Please design the long side wall for the welded stand under our floor-standing cutting robot. Measured from the floor, it stands on a foot plate whose top is at 20 mm and carries a mounting plate whose underside is at 480.5 mm. The two end walls butt against its inner face, and their outer faces are 630 mm apart.

The robot and its tool weigh 260 kg and put up to 2.3 kN m of tilting moment into the stand, from any direction. Fitters must get an arm and a wrench through the wall to M16 anchor nuts on the foot plate, 65 mm inside the wall and 230 mm to one side of its middle. Dusty workshop, indoors. We need 600 a year.

The wall fills a fixed gap, 460.5 mm high and 630 mm long, so what is left to choose is thickness and opening. It is a flat piece of S235, which welds without fuss, laser-cut from 15 mm plate so that outline and opening come in one cut.

The opening is a 310 mm circle centred 260 mm above the foot plate: wide enough for an arm with a wrench, and with no corner to start a crack. It leaves 160 mm of plate at each side, 105 mm below and 45.5 mm above.

Suppose this wall alone took the whole tilting moment. The two side strips are 470 mm apart at their middles, so each carries 2,300 / 0.47 = 4.9 kN over 160 × 15 mm, or 2 MPa. Strength is no issue, and the thick plate serves stiffness under the robot. The edges are broken where hands reach through, and the wall is painted once welded in.

The model, in CadQuery:

```python
"""Pedestal side, drawn lying flat: x runs along the wall from its middle, and y up from its lower edge, which stands 20 mm above the floor."""

import cadquery as cq

PEDESTAL_HEIGHT = 500
TOP_SIZE = (650, 580)
PLATE = 20
WALL = 15
WALL_INSET = 10
FACING = 0.5
OPENING, OPENING_HEIGHT = 310, 280

TOP_FACE = PLATE - FACING
WALL_HEIGHT, OPENING_CENTRE = PEDESTAL_HEIGHT - PLATE - TOP_FACE, (0, OPENING_HEIGHT - PLATE)
WALL_X = TOP_SIZE[0] / 2 - WALL_INSET

result = (
    cq.Workplane("XY")
    .box(2 * WALL_X, WALL_HEIGHT, WALL, centered=(True, False, False))
    .pushPoints([OPENING_CENTRE])
    .circle(OPENING / 2)
    .cutThruAll(clean=True)
) if False else (
    cq.Workplane("XY")
    .moveTo(0, WALL_HEIGHT / 2)
    .rect(2 * WALL_X, WALL_HEIGHT)
    .moveTo(*OPENING_CENTRE)
    .circle(OPENING / 2)
    .extrude(WALL)
)
```
